- Job: one of four posts that carry a belt conveyor above a robot's base plate, and also hold up the plastic cover between them.
- Datum: top of the base plate. The plate is 4 mm thick and offers an M5 x 16 countersunk screw from below.
- Cover: 3 mm roof, underside at 77 mm, with a 12.8 mm hole on the post's axis.
- Conveyor foot: 2.5 mm steel, underside at 80 mm, with an M4 x 16 countersunk screw from above through a 5.6 mm hole.
- Load: up to 370 N down from the foot when somebody leans on the conveyor. This must not pass through the cover, which can itself bring 250 N.
- Indoors.
- 4,000 a year.

The foot's load has to pass the plastic roof, so the post is stepped. An 18 mm body ends in a shoulder at 76.8 mm, where the roof lies. A 12 mm spigot goes on through the roof's hole to 80 mm, to carry the foot on metal. The step is 3.2 mm, which gives a 3 mm roof 0.2 mm of play under the foot. Were it exactly the roof's 3 mm, a roof moulded 0.1 mm too thick would hold the foot off the spigot and take its load. The cover lies 0.2 mm lower for it.

Round steps and axial threads make this a lathe part, turned from 6061 bar. The spigot's end, less its chamfer and the foot's screw hole, leaves about 60 mm² in contact: 370 N gives 6 MPa. The shoulder offers the roof about 125 mm², so 250 N presses the plastic at only 2 MPa.

The foot end is tapped M5 and the top M4, each 15 mm deep. The upper screw reaches 13.5 mm in, so it doesn't bottom before it clamps.

CAD program (FreeCAD, mm):

```python
"""Deck post. The shell lies on the shoulder; the spigot passes it and carries the conveyor's foot."""

import FreeCAD as App
import Part
from FreeCAD import Vector

SHELL_TOP = 150
SHELL_WALL = 3
BASE_Z = 66
BASE_T = 4
DECK = BASE_Z + BASE_T
TAP_DRILL = {2.5: 2.05, 3: 2.5, 4: 3.3, 5: 4.2, 6: 5}
POST_D = 18
POST_SPIGOT = 12
POST_THREAD_L = 15
SHELL_PLAY = 0.2  # under the conveyor's foot, so that a thick roof doesn't carry it


def turned(*profile):
    """A body of revolution about Z through (radius, z) corners."""
    points = [Vector(x, 0, z) for x, z in profile]
    face = Part.Face(Part.makePolygon(points + points[:1]))
    return face.revolve(Vector(0, 0, 0), Vector(0, 0, 1), 360)


POST_L = SHELL_TOP - DECK

r, spigot, shoulder = POST_D / 2, POST_SPIGOT / 2, POST_L - SHELL_WALL - SHELL_PLAY
post = turned((0, 0), (r - 0.5, 0), (r, 0.5), (r, shoulder), (spigot, shoulder), (spigot, POST_L - 0.8), (spigot - 0.8, POST_L), (0, POST_L))
for end, inward, thread in ((Vector(0, 0, 0), Vector(0, 0, 1), 5), (Vector(0, 0, POST_L), Vector(0, 0, -1), 4)):
    post = post.cut(Part.makeCylinder(thread / 2, POST_THREAD_L, end, inward))
    post = post.cut(Part.makeCylinder(TAP_DRILL[thread] / 2, POST_THREAD_L + 3, end, inward))

result = post
Part.show(result)
```
